- A robot's stand is a steel pipe, 590 mm outside with a 9.53 mm wall, upright on a floor plate 25.4 mm thick and 1,400 mm square.
- This brace ties pipe to plate. Four stand round the pipe, at 45 degrees to the plate's sides.
- Datum: the corner where the pipe's outside meets the plate's top. A weld bead runs round the pipe in that corner.
- Load: an overturning moment of about 25 kN m at the pipe's foot, from any side, reversing with every swing of the arm.
- Room: the nearest floor anchor on that diagonal is 610 mm out from the pipe.
- Indoors, with splashes. Quantity: 2,400 a year.

A flat triangle does this, plasma-cut from 15.88 mm mild steel like the rest of the stand, which welds readily and needs no bending.

It reaches 280 mm out and 215 mm up. If one opposite pair took the whole 25 kN m, each foot would carry 25 / 0.885 m = 28 kN, centred 147 mm from the pipe. On the 200 mm edge against the pipe that bends with 39 MPa. That is an upper bound, since the pipe's own weld carries part of the moment.

The inner corner is cut off by 15 x 15 mm, so the brace passes over the pipe's own weld and three beads do not meet in one point. The tips are blunt, 25 mm high at the toe and 30 mm wide at the top, because a feather edge would melt away under the torch and leave the weld nowhere to end.

The model, in CadQuery:

```python
"""Gusset."""

import cadquery as cq

GUSSET_REACH, GUSSET_HEIGHT, GUSSET_T = 280, 215, 15.88

corners = [(15, 0), (GUSSET_REACH, 0), (GUSSET_REACH, 25), (30, GUSSET_HEIGHT), (0, GUSSET_HEIGHT), (0, 15)]

result = cq.Workplane("XY").polyline(corners).close().extrude(GUSSET_T)
```
